Design the body of a floor robot's brush roller: it holds the bristles and joins two end plugs.

- The plugs' flanges are 136 mm apart and 20 mm across. Each has a spigot 7 mm long, for bonding, which tapers from 8.94 mm in diameter at the flange to 8.79 mm at its tip.
- The driving plug also has a key across its whole face, 2.5 mm wide and 1.9 mm high.
- Torque 0.035 N m, peak 0.11 N m, at 1400 rpm.
- Bristles come as nylon tufts, stapled into blind holes 2.2 mm wide and 3 mm deep by a machine that drills its own holes. They are trimmed to 39 mm diameter afterwards.
- Bristles must cover at least 115 mm of length, and some must touch the floor at every moment, so that the roller runs evenly. The roller's axis lies 19 mm above the floor.
- 60,000 a year.

A stapled tuft needs a wall that is deeper than its hole, in a plastic that drills cleanly. I choose a 17 mm ABS tube, moulded lying down, with a core pulled from each end.

The bore starts at 9 mm for the spigots and narrows inward by its draft, with a 2 mm wall left between the cores in the middle. At the ends the tube is 4 mm thick. The drilled holes reach 3.66 mm at their points, so they stay closed, but only just.

There are four rows of 30 holes at 4.4 mm pitch, 127.6 mm long between the outer centres. Each row is a shallow V whose ends lie 85° round from its middle. The rows are 90° apart. That leaves 5° between them, but the widest step is between the last two tufts of a row: 8.6°, or 2.9 mm at the tips. The bristles reach 19.5 mm from an axis 19 mm above the floor, so each tuft touches through 2 × arccos(19 / 19.5) = 26° of the turn, and some bristles always touch.

A slot 2.6 mm wide and 2 mm deep across the driven end takes the plug's key, so the torque does not rest on the glue.

The part in CadQuery (millimetres):

```python
"""Roller core. A tube along x, drilled for its tufts, and slotted for the drive plug's key."""

import math
import cadquery as cq

DRAFT = 0.6  # degrees
CORE_D = 17
CORE_BORE = 9
CORE_X = (-65, 71)
ROWS, TUFTS, TUFT_PITCH, TUFT_D, TUFT_DEPTH, ROW_TWIST = 4, 30, 4.4, 2.2, 3, 85
DRIVE_ANGLE = 42


def row_turn(k):
    """Tuft k of a row: where it stands along the roller, and how far round. The rows are shallow V's."""
    f = (k - (TUFTS - 1) / 2) / ((TUFTS - 1) / 2)
    return sum(CORE_X) / 2 + TUFT_PITCH * (k - (TUFTS - 1) / 2), 135 + ROW_TWIST * abs(f) ** 1.5


TUFT_PLACES = [
    cq.Location((x, 0, 0), (1, 0, 0), a + 360 * row / ROWS) * cq.Location((0, 0, CORE_D / 2))
    for row in range(ROWS)
    for x, a in map(row_turn, range(TUFTS))
]

# The tube, with a drafted bore from each end and a 2 mm web between them
x0, x1 = CORE_X
middle = (x0 + x1) / 2
bore_end = CORE_BORE / 2 - (middle - 1 - x0) * math.tan(math.radians(DRAFT))
core = (
    cq.Workplane("XY")
    .polyline(
        [
            (x0, CORE_BORE / 2),
            (x0, CORE_D / 2),
            (x1, CORE_D / 2),
            (x1, CORE_BORE / 2),
            (middle + 1, bore_end),
            (middle + 1, 0),
            (middle - 1, 0),
            (middle - 1, bore_end),
        ]
    )
    .close()
    .revolve(360, (0, 0, 0), (1, 0, 0))
)

# The slot for the drive plug's key
plug_key = (
    cq.Workplane("YZ", origin=(x1, 0, 0))
    .rect(CORE_D + 2, 2.6)
    .extrude(-2)
    .rotate((0, 0, 0), (1, 0, 0), -DRIVE_ANGLE)
)
core = core.cut(plug_key)

# The tuft holes, with drill points
hole = (
    cq.Workplane("XZ")
    .polyline([(0, 1), (TUFT_D / 2, 1), (TUFT_D / 2, -TUFT_DEPTH), (0, -TUFT_DEPTH - 0.3 * TUFT_D)])
    .close()
    .revolve(360, (0, 0, 0), (0, 1, 0))
    .val()
)
core = core.cut(cq.Workplane("XY").newObject([hole.moved(at) for at in TUFT_PLACES]))

result = core
```
